A welding robot carries its wire spool beside the shoulder, on the gear case. Design the part between them.

Coordinates are in mm from the shoulder axis, x rearward, y up. Two posts with M8 screws stand at (14.6, 119.1) and (97.1, 70.5); their ends are 25 mm outside the case's cover. The cover has a free flat ring between radii 81 and 113 mm below the axis, where the part may also be propped. Inside that ring a bearing cap and its screws stand up to 23.3 mm outside the cover. The gear's motor, 100 mm square and turned by 50 degrees, stands out from the cover round (125, -149), farther than the posts. The spool hub sits at (52, 88) on one M10 screw.

A full spool with hub weighs 16 kg, is 300 mm across, and has its middle 58 mm outside the part. Allow three times its weight for the robot's movements. The wire's liner must be tied at least 30 mm outside the spool's rim, above and behind it. 1,000 a year.

The hub lies only 8 mm from the line between the posts, so they carry the weight almost directly. What remains is tilt: 16 x 9.81 x 0.058 = 9 N m. The plate therefore reaches down to (7, -96), where a rubber foot rests on the cover's free ring, 189 mm from the posts' line. It pushes there with only about 50 N.

An arm runs up and back to a 6 mm eye at (213, 213), 54 mm outside a 300 mm spool, where the liner is tied.

Everything lies in one plane, so the plate is laser cut from 5 mm S355 with 4 mm corners and painted; there is nothing to bend. It passes 1.7 mm outside the bearing cap's screws, and its lower corner stays 15 mm from the motor. Beside the hub's hole about 147 mm of width remain. Three times the tilt stresses them with 27,000 / 611 = 44 MPa. One 6.6 mm hole is spare.

The model, in OpenSCAD:

```openscad
// Spool plate.

$fn = 96;

eps = 0.01;

TRAIN_DIP = 50;
SPOOL_AT = [52, 88];
PLATE_T = 5;
PLATE_EDGE = [[-74, -82], [56, -124], [142, 100], [230, 216], [212, 230], [104, 112], [-2, 146]];
PLATE_R = 4;
LINER_EYE = [213, 213];  // the wire's liner is tied to the tip of the plate's arm
PLATE_POSTS = [133, 86];  // two of the cover's screws carry the plate: their angles on the cover
POSTS_R = 120;
PLATE_FOOT = [7, -96];
PLATE_HOLE = [-50, -64];

function polar(r, angle) = [r * cos(angle), r * sin(angle)];

// Where the posts stand from the shoulder axis, x rearward, y up;
// PLATE_POSTS follows the cover, which is turned by 50 degrees.
function plate_posts() = [for (a = PLATE_POSTS) polar(POSTS_R, a - TRAIN_DIP)];

// A polygon with its outer and inner corners rounded.
module outline(points, radius) {
    offset(r = -radius) offset(delta = radius)
        offset(r = radius) offset(delta = -radius)
            polygon(points);
}

module drum(d, start, end, p = [0, 0]) {
    translate([p[0], p[1], start]) cylinder(d = d, h = end - start);
}

module plate() {
    difference() {
        linear_extrude(PLATE_T) outline(PLATE_EDGE, PLATE_R);
        for (p = plate_posts()) drum(9, -eps, PLATE_T + eps, p);
        for (p = [PLATE_FOOT, PLATE_HOLE]) drum(6.6, -eps, PLATE_T + eps, p);
        drum(11, -eps, PLATE_T + eps, SPOOL_AT);
        drum(6, -eps, PLATE_T + eps, LINER_EYE);
    }
}

plate();
```
